The conducting body of a board terminal joins a stripped wire to the circuit board. Heights are from the board's top face, on the axis of its screw; the wire enters from −Y.

- Wires: 0.5 to 1.5 mm², up to 1.7 mm across the strands.
- Board: a 1.3 mm hole on the axis, with the tail ending 3.8 mm below the datum.
- Housing seat: 3.52 wide, 4.5 long, roof at 7.6. It is to hold the body lightly until the screw is in.
- A 0.08 mm leaf lies beneath the body, on a floor at 0.7. Its 1.6 mm wide tongue passes through above the wire, with its underside at 4.12 when open. Leave 1.8 mm or more below it.
- Screw: M2.5 × 0.45, pushing down on the tongue, tightened to 0.4 N m.
- Gate pulses of 0.4 A; mains sensing of 2 mA.
- 120,000 a year.

Wire way, thread and solder pin are one piece, so inside the terminal the current crosses no joint but the wire's. Brass C260 heads well and conducts. Heading gathers the body and extrudes the 1 mm pin without cutting away most of a bar. Tin over nickel makes it solderable.

The body is 3.6 × 4.5 mm, 0.08 wider than its seat for a light grip, with 0.3 corners to lead it in. It stands from 0.78, on the leaf, to 7.4.

A 2.6 mm cross hole at 3.4 puts its floor at 2.1, which leaves 2.0 mm under the tongue. A countersink to 3.2 mm gathers loose strands.

The screw pushes with about 0.4 / (0.2 × 0.0025) = 800 N. Two cheeks of 0.5 × 4.5 mm carry it at about 180 MPa, which suits work-hardened brass but should be proved by an overtorque test. Above the hole are 2.7 mm of thread, six pitches.

The model, in build123d:

```python
"""Terminal clamp."""

from build123d import *

TAIL = 3.8  # leads end this far under the board's top face
MOUTH_FLOOR = 0.7
CLAMP_W = 3.6
CLAMP_L = 4.5
CLAMP_TOP = 7.4
CLAMP_R = 0.3
WAY_D, WAY_Z, WAY_CHAMFER = 2.6, 3.4, 0.3
CLAMP_PIN_D = 1
GUARD_T = 0.08
SCREW_D = 2.5
SCREW_L = 6
CLAMP_LOW = MOUTH_FLOOR + GUARD_T
ON = (Align.CENTER, Align.CENTER, Align.MIN)

with BuildPart() as clamp:
    with BuildSketch(Plane.XY.offset(CLAMP_LOW)):
        RectangleRounded(CLAMP_W, CLAMP_L, CLAMP_R)
    extrude(amount=CLAMP_TOP - CLAMP_LOW)
    with Locations((0, 0, -TAIL)):
        Cylinder(CLAMP_PIN_D / 2, TAIL + CLAMP_LOW, align=ON)
    with Locations(Plane.XZ.offset(CLAMP_L / 2)), Locations((0, WAY_Z)):
        CounterSinkHole(WAY_D / 2, WAY_D / 2 + WAY_CHAMFER, counter_sink_angle=90)
    with Locations((0, 0, WAY_Z)):
        Cylinder(SCREW_D / 2, SCREW_L, align=ON, mode=Mode.SUBTRACT)

result = clamp.part
```
